Under two of a spraying drone's motors a nozzle hangs on a tube; that tube is your part. Heights are over the floor, with the drone standing.

At the top a mount with a 16.1 mm bore takes the last 40 mm of the tube, up to a shoulder at 439 mm. The tube is glued in, and two M3 screws hold the mount under the motor's pod. At the bottom goes a nozzle with a 13.7 mm spigot, 22 mm long, which has an M3 thread in its outboard side 10 mm up. The spray tip is 70.5 mm below the tube's end and should lie between 100 and 130 mm. It throws a 110 degree fan, which must miss the skid, whose outer edge is 163 mm inboard. A 6 mm hose comes from inboard, below the mount, through a bought rubber edge grommet for a slot of 8 x 26 mm in a 1 mm wall, and ends inside the tube in a fitting 13.9 mm across its corners. The nozzle set weighs 50 g; jolts reach 5 g. 600 a year.

The fitting sets the bore and the mount sets the outside: a 16 x 1 mm tube has a 14 mm bore, which just passes 13.9 mm. Strength is no issue, as 50 g at 5 g is 2.5 N. So it is plain 6061-T6 tube, sawn and anodised, which is cheap. When a renter bends one, the mount that it is glued into is changed with it, by its two screws, and the nozzle moves over to the new tube.

At 258 mm long it puts the spray tip 110 mm over the floor. The fan's edge falls 163 / tan 55° = 114 mm on its way to the skid's outer edge, so it passes underneath.

The hose enters by a slot of 8 x 26 mm on the inboard side. The slot starts 41 mm from the top, 1 mm below the mount, and its length lets the hose turn down without kinking.

A 3.4 mm hole, 10 mm from the lower end on the outboard side, takes the nozzle's screw. The screw holds the nozzle and keeps its fan in line.

The part in build123d (millimetres):

```python
"""Drop tube. It hangs from z = 0, which is 439 mm over the floor; the hose enters by the slot toward -x, which is inboard."""

from build123d import *

M3_CLEAR = 3.4
LEG_WALL = 1
DROP_D, DROP_L, DROP_SLOT, DROP_SLOT_S = 16, 258, (8, 26), 54
NOZZLE_SCREW_Z = 10


def facing(at, way):
    """A place whose z looks that way."""
    return Location(Plane(origin=at, z_dir=way))


def bar(a, b, d):
    """A round bar from a to b."""
    way = Vector(b) - Vector(a)
    return Solid.make_cylinder(d / 2, way.length, Plane(origin=a, z_dir=way))


def tube(d, wall, length):
    with BuildPart() as piece:
        with BuildSketch():
            Circle(d / 2)
            Circle(d / 2 - wall, mode=Mode.SUBTRACT)
        extrude(amount=length)
    return piece.part


NOZZLE_SCREW = facing((DROP_D / 2, 0, NOZZLE_SCREW_Z), (1, 0, 0))


def drop_slot():
    with BuildSketch(Plane.YZ) as slot:
        with Locations((0, -DROP_SLOT_S)):
            SlotOverall(DROP_SLOT[1], DROP_SLOT[0], rotation=90)
    return slot.sketch


with BuildPart() as drop:
    add(tube(DROP_D, LEG_WALL, DROP_L).translate((0, 0, -DROP_L)))
    extrude(drop_slot(), amount=-DROP_D, mode=Mode.SUBTRACT)
    add(Pos(0, 0, -DROP_L) * NOZZLE_SCREW * bar((0, 0, 1), (0, 0, -3), M3_CLEAR), mode=Mode.SUBTRACT)

result = drop.part
```
